Joins a gear motor to the ball screw of a prosthetic ankle actuator. Distances are from the motor's mounting face, along its shaft.

- Motor shaft: 8 mm in diameter, ends at 12 mm, with a flat 1 mm deep from 3 to 12 mm.
- Ball screw: it ends in a tang 3 mm thick, cut from a 5 mm journal, which lies between 13 and 17 mm.
- Torque: 0.53 N m at peak, 0.73 N m when the motor's brake holds, in both directions.
- The screw's own bearings take all thrust; the coupling must pass none to the motor.
- Room: a 22 mm bore, between the motor's boss at 2.5 mm and a bearing nut at 18 mm.
- The motor is lowered onto the screw blind, with the coupling already on its shaft.
- Lost motion should stay under 0.02 mm at the nut, with a lead of 2.5 mm.
- Ten a year.

To pass torque but no thrust, the coupling grips the shaft and only slides over the tang. It is a turned 7075 cylinder, 16 mm across and 13.5 mm long, with a milled slot.

The slot is 3.06 mm wide. That 0.06 mm of play across a tang about 4 mm broad is 0.015 rad each way, or 0.012 mm in all at the nut. It is 4.5 mm deep, so the tang engages over 3.5 mm and doesn't bottom. At 0.73 N m the tang's flanks press with about 270 N each, at most about 110 MPa at the edge, which 7075 takes easily. A 0.6 mm chamfer at the slot's mouth finds the tang when the motor comes down.

The other end has an 8.02 mm bore, and an M4 set screw 7 mm from the motor's face lands on the shaft's flat.

The model, in CadQuery:

```python
"""Coupling.

The slotted end is z = 0, 16.5 mm from the motor's face, and z runs toward the motor.
TANG_Z, MOTOR_FACE, COUPLING_Z and COUPLING_SCREW_Z run the same way, but from the centre of the actuator's lower eye.
"""

import cadquery as cq

TANG_W = 3
TANG_Z = (199.5, 203.5)
MOTOR_FACE = 216.5
MOTOR_SHAFT = 8
MOTOR_SHAFT_L = 12
COUPLING_D, COUPLING_Z, COUPLING_SCREW_Z = 16, (200, 213.5), 209.5

COUPLING_SLOT, COUPLING_SLOT_W, COUPLING_LEAD = TANG_Z[1] + 1 - COUPLING_Z[0], TANG_W + 0.06, 0.6
COUPLING_HOLE, COUPLING_BORE = MOTOR_SHAFT + 0.02, COUPLING_Z[1] - MOTOR_FACE + MOTOR_SHAFT_L + 0.2

length = COUPLING_Z[1] - COUPLING_Z[0]
coupling = (
    cq.Workplane("XY")
    .circle(COUPLING_D / 2)
    .extrude(length)
    .faces("<Z or >Z")
    .chamfer(0.4)
    .faces(">Z")
    .workplane()
    .hole(COUPLING_HOLE, COUPLING_BORE)
)

slot = cq.Workplane("XY").box(2 * COUPLING_D, COUPLING_SLOT_W, COUPLING_SLOT, centered=(True, True, False))
mouth = COUPLING_SLOT_W / 2 + COUPLING_LEAD
lead = (
    cq.Workplane("YZ")
    .polyline([(-mouth, 0), (mouth, 0), (0, mouth)])
    .close()
    .extrude(COUPLING_D, both=True)
)
screw = (
    cq.Workplane("YZ")
    .center(0, COUPLING_SCREW_Z - COUPLING_Z[0])
    .circle(4 / 2)
    .extrude(COUPLING_D / 2)
)

result = coupling.cut(slot).cut(lead).cut(screw)
```
